Cover a toy's gear train, carry its motor and steady its shafts. Datum: hub axis on the deck, z up, mm. The hub's 8.6 journal runs from z 17.9 to 21; below it two magnets, 2 thick, lie in open seats that sweep radius 13.7 up to z 17.8, and must not escape. The hub's wheel has radius 17.3, top z 14. Gears turn on 2 mm pins at (39.2, 2.1), (31.1, 11.6) and (18.2, 10.5): wheel radii 8.9, 9.9, 10.4, wheel tops z 4, 7, 10; pinion tops z 7.5, 10.5, 14.5; pin tops z 9.4, 19.4, 19.4. The motor stands at (34.3, −8.4): 15.5 can, 4.7 boss, M1.6 threads at x ±4.25, its 8.5 shaft pointing down to z 1. Posts for 2.6 screws, 8.1 high, stand at (−22, 11) and (46.5, −9). A circuit board overhead starts at z 21.4. Grease must stay in. 60,000 a year.

The shaft's end at z 1 puts the motor's face at z 9.5, while the hub's wheel and magnets need almost twice that height. So the cover has two tiers: a low ledge for the motor and the screws, and a lid over the tall gears. It is moulded in ABS, 1.4 mm thick, and drafted so that it pulls straight off its core.

The walls follow the wheels with at least 0.8 mm to spare. The skirt reaches the deck all round and keeps the grease in.

From the roof hang three posts that end 0.3 mm above the gears, so they cannot climb. Their bores, just over 2 mm, steady the pins, and caps close them at the top. The hub's journal runs in a bore of 8.75 mm, 2.8 mm long, which ends 0.4 mm below the board. The lid passes 0.4 mm above the magnets, so a 2 mm magnet cannot leave its seat. A 4.8 mm hole centres the motor's boss.

The model, in FreeCAD:

```python
"""Gear cover. The deck lies at z = 22 here (DECK_TOP): take 22 off for the brief's z."""

import math
import FreeCAD as App
import Part
from FreeCAD import Vector


def sin(angle):
    return math.sin(math.radians(angle))


def cos(angle):
    return math.cos(math.radians(angle))


def tan(angle):
    return math.tan(math.radians(angle))


def polar(radius, angle, centre=(0, 0)):
    return centre[0] + radius * cos(angle), centre[1] + radius * sin(angle)


CHASSIS_WALL = 1.6
THIN_WALL = 1.4
DRAFT, RIB_DRAFT = 1, 0.5
LEAD_IN = 0.3
ROOT_R = 0.5
SCREW_CLEAR_D = 2.9
BOSS_D = 5.2
DECK_TOP = 22
STAGES = ((0.5, 12, 34, 0.3), (0.5, 12, 38, 0.3), (0.5, 12, 40, 0.3), (0.7, 12, 48, 0.3))  # module, pinion, wheel, the pinion's shift
STAGE_BEARINGS = (245, 310, 5, 30)  # from each wheel's axis to its pinion's
ADDENDUM = 1
FIRST_WHEEL_Z, WHEEL_STEP, WHEEL_FACE, OUTPUT_FACE, END_FLOAT = 23.5, 3, 2.5, 3.5, 0.3
PIN_LENGTHS = (12, 20, 20)
PIN_Z = (19.4, 21.4, 21.4)
PIN_POST_D = 4.2
PIN_CAP_D = 3.6
PIN_CAP = 1.4
PIN_SEAT_D = 2.04
WHEEL_Z = [FIRST_WHEEL_Z + k * WHEEL_STEP for k in range(len(STAGES))]
PINION_TOP = [z + face + 0.5 for z, face in zip(WHEEL_Z[1:], (WHEEL_FACE, WHEEL_FACE, OUTPUT_FACE))]
MOTOR_D = 15.5
MOTOR_BOSS_D = 4.7
MOTOR_HOLES = 8.5
LEDGE_Z, LID_Z, COVER_ROOM, COVER_STEP, BEARING_TOP = 30.1, 40.2, 0.8, 0.9, 43
MOTOR_Z = LEDGE_Z + THIN_WALL
COVER_SCREWS = ((-22, 11), (46.5, -9))
CAP_JOURNAL_D = 8.6
CAP_PLAY = 0.15


def lay_out_train():
    """The axis of each shaft from the motor to the output gear."""
    axes = [(0, 0)]
    for (module, pinion, wheel, _), bearing in zip(STAGES[::-1], STAGE_BEARINGS[::-1]):
        axes = [polar(module * (pinion + wheel) / 2, bearing, axes[0])] + axes
    return axes


AXES = lay_out_train()
MOTOR_AT, GEARS_AT = AXES[0], AXES[1:-1]


def post(d, root, tip, at=(0, 0), draft=RIB_DRAFT):
    """A round post: d across at its tip, and wider toward its root."""
    radii = (d / 2 + abs(tip - root) * tan(draft), d / 2)
    return Part.makeCone(*(radii if tip > root else radii[::-1]), abs(tip - root), Vector(*at, min(root, tip)))


def turned(*points):
    """The solid of revolution of an outline of (radius, z) points."""
    outline = [Vector(r, 0, z) for r, z in points]
    face = Part.Face(Part.makePolygon(outline + outline[:1]))
    return face.revolve(Vector(0, 0, 0), Vector(0, 0, 1), 360)


def pilot(d, mouth, floor, at=(0, 0), draft=0):
    """A cored hole with a lead-in at its mouth; d across at half its depth."""
    way, taper = math.copysign(LEAD_IN, floor - mouth), abs(floor - mouth) / 2 * tan(draft)
    hole = turned((0, mouth), (d / 2 + taper + LEAD_IN, mouth), (d / 2 + taper, mouth + way), (d / 2 - taper, floor), (0, floor))
    return hole.translated(Vector(*at, 0))


def belt(circles, grow, z):
    """The outline at height z of a belt laid round circles of (x, y, radius)."""
    touched = [max(circles, key=lambda c: c[0] * cos(a) + c[1] * sin(a) + c[2]) for a in range(360)]
    ring = [c for c, before in zip(touched, touched[-1:] + touched) if c != before]
    pairs = list(zip(ring, ring[1:] + ring[:1]))
    normals = [math.degrees(math.atan2(b[1] - a[1], b[0] - a[0]) - math.acos((a[2] - b[2]) / math.dist(a[:2], b[:2]))) for a, b in pairs]
    edges = []
    for (a, b), start, end in zip(pairs, normals[-1:] + normals, normals):
        edges.append(Part.makeCircle(a[2] + grow, Vector(a[0], a[1], z), Vector(0, 0, 1), start, start + (end - start) % 360))
        edges.append(Part.makeLine(Vector(*polar(a[2] + grow, end, a), z), Vector(*polar(b[2] + grow, end, b), z)))
    return Part.Wire(edges)


def drawn(circles, wall, root, tip, draft=DRAFT):
    """A belt with a wall round it, drawn from its root to its tip with draft."""
    sections = [belt(circles, wall + abs(tip - root) * tan(draft), root), belt(circles, wall, tip)]
    return Part.makeLoft(sections, True, True)


def wheel_room(k):
    """The circle that the wheel of stage k needs inside the cover."""
    module, _, wheel, shift = STAGES[k]
    return (*AXES[k + 1], module * (wheel / 2 + ADDENDUM - shift) + COVER_ROOM)


def cover_tiers(wall):
    """The gear cover's two steps; with no wall, the room inside them."""
    upper = [wheel_room(3), wheel_room(2), (*GEARS_AT[1], 4.5)]
    lower = [(x, y, r + COVER_STEP) for x, y, r in upper] + [wheel_room(1), wheel_room(0), (*MOTOR_AT, MOTOR_D / 2)]
    lower += [(*at, BOSS_D / 2 + 2) for at in COVER_SCREWS]
    tiers = []
    for circles, root, top, edge in ((lower, DECK_TOP, LEDGE_Z + wall, ROOT_R), (upper, LEDGE_Z + wall, LID_Z + wall, ROOT_R + wall / 2)):
        tier = drawn(circles, wall, root, top)
        top_face = max(tier.Faces, key=lambda f: f.CenterOfMass.z)
        tiers.append(tier.makeFillet(edge, top_face.Edges))
    return tiers[0].fuse(tiers[1]).removeSplitter()


lid_top = LID_Z + THIN_WALL
cover = cover_tiers(THIN_WALL).cut(cover_tiers(0))
for at, top, roof, pin_z, length in zip(GEARS_AT, PINION_TOP, (LEDGE_Z, LID_Z, LID_Z), PIN_Z, PIN_LENGTHS):
    cover = cover.fuse(post(PIN_POST_D, roof, top + END_FLOAT, at))
    cover = cover.fuse(post(PIN_CAP_D, roof + THIN_WALL, roof + THIN_WALL + PIN_CAP, at))  # closes the pin in
    mouth, floor = top + END_FLOAT, pin_z + length + END_FLOAT
    cover = cover.cut(pilot(PIN_SEAT_D + (floor - mouth) * tan(RIB_DRAFT), mouth, floor, at, RIB_DRAFT))
cover = cover.fuse(post(CAP_JOURNAL_D + 2 * CHASSIS_WALL, lid_top, BEARING_TOP))  # the hub's upper bearing
cover = cover.cut(pilot(CAP_JOURNAL_D + CAP_PLAY, LID_Z, BEARING_TOP))
cover = cover.cut(pilot(MOTOR_BOSS_D + 0.1, MOTOR_Z, LEDGE_Z, MOTOR_AT))
for side in (-1, 1):
    cover = cover.cut(Part.makeCylinder(0.9, THIN_WALL, Vector(MOTOR_AT[0] + side * MOTOR_HOLES / 2, MOTOR_AT[1], LEDGE_Z)))
for at in COVER_SCREWS:
    cover = cover.cut(Part.makeCylinder(SCREW_CLEAR_D / 2, THIN_WALL, Vector(*at, LEDGE_Z)))

result = cover.removeSplitter()
Part.show(result)
```
